Between a vacuum valve's cover plate and its bearing housing stands a hollow column, round the stem's bellows tube. Heights count from the plate's face.

- Plate: 62 mm wide, four M6 threads on 58 × 44 mm, the 58 along the plate.
- Inside: a 47 mm tube up to 69 mm; then a guide bush with a 36 mm rim to 71 mm and a 31.95 mm pilot to 74.5 mm. The pilot marks the stem's axis, and this column must centre on it and keep the bush from lifting.
- A 22 mm screw boss travels along the axis above the bush.
- Bearing housing: 75 mm outside, seated at 82 mm, with a 51 mm locating bore and six M4 threads on 66 mm, the first 30° from the plate's long axis.
- Thrust: up to 5 kN either way, 4 N·m of torque.
- Handled in a lab; below 80 °C. 400 a year.

Thrust is the main load, and a plain tube carries it easily. I turn the column from hollow 6061-T6 bar, then mill its foot to 70 × 58 mm, 5 mm thick. Black anodising protects the handled surface, with the fits masked.

The 50 mm bore clears the tube by 1.5 mm all round. It ends at 71.5 mm in a shoulder, 0.5 mm above the bush's rim, so the bush can't leave. The 32 mm bore beyond fits the pilot. That centres the column, while the 6.6 mm foot holes let it float into place.

The outside is 57 mm, which leaves a 3.5 mm wall: 5 kN on 588 mm² is 8.5 MPa. It also leaves 2.9 mm beside the M6 heads. The collar overhangs those heads, so they are tightened with an angled key.

The collar is 75 mm across and 7 mm thick, with six 4.5 mm holes. A 50.95 mm register, 2 mm high, centres the bearing housing.

The model, in CadQuery:

```python
"""Lower housing."""

import cadquery as cq

PLAY = 0.05
EDGE = 0.5
M6_CLEAR, M4_CLEAR = 6.6, 4.5
FOOT_L, FOOT_W, FOOT_T, FOOT_R = 70, 58, 5, 5
FOOT_PITCH = (58, 44)
LOWER_D, LOWER_H, LOWER_BLEND = 57, 82, 1
COLLAR_D, COLLAR_T, COLLAR_CIRCLE, COLLAR_SCREWS = 75, 7, 66, 6
LOWER_BORE = 50
KEEPER_D = 32
REGISTER_D = 51
REGISTER_H = 2
BELLOWS_L = 60
DISC_AT, DISC_T = -2, 3
CAP_T = 8
BUSH_RIM_T = 2

CAP_AT = DISC_AT + DISC_T + BELLOWS_L
KEEPER_AT = CAP_AT + CAP_T + BUSH_RIM_T + EDGE  # a shoulder in the lower housing shuts the guide bush in


def rod(d, start, end):
    return cq.Workplane("XY", origin=(0, 0, start)).circle(d / 2).extrude(end - start)


foot = (
    cq.Workplane("XY")
    .box(FOOT_L, FOOT_W, FOOT_T, centered=(True, True, False))
    .edges("|Z")
    .fillet(FOOT_R)
    .faces(">Z")
    .workplane(origin=(0, 0, FOOT_T))
    .rarray(*FOOT_PITCH, 2, 2)
    .hole(M6_CLEAR)
)

collar = (
    cq.Workplane("XY", origin=(0, 0, LOWER_H))
    .circle(COLLAR_D / 2)
    .polarArray(COLLAR_CIRCLE / 2, 180 / COLLAR_SCREWS, 360, COLLAR_SCREWS)
    .circle(M4_CLEAR / 2)
    .extrude(-COLLAR_T)
)

housing = (
    foot.union(rod(LOWER_D, FOOT_T, LOWER_H))
    .union(collar)
    .edges("%CIRCLE")
    .filter(lambda e: abs(e.radius() - LOWER_D / 2) < 0.001)
    .sort(lambda e: e.Center().z)
    .last()
    .fillet(LOWER_BLEND)
    .union(rod(REGISTER_D - PLAY, LOWER_H, LOWER_H + REGISTER_H))
    .cut(rod(KEEPER_D, 0, LOWER_H + REGISTER_H))
    .cut(rod(LOWER_BORE, 0, KEEPER_AT))
)

result = housing
```
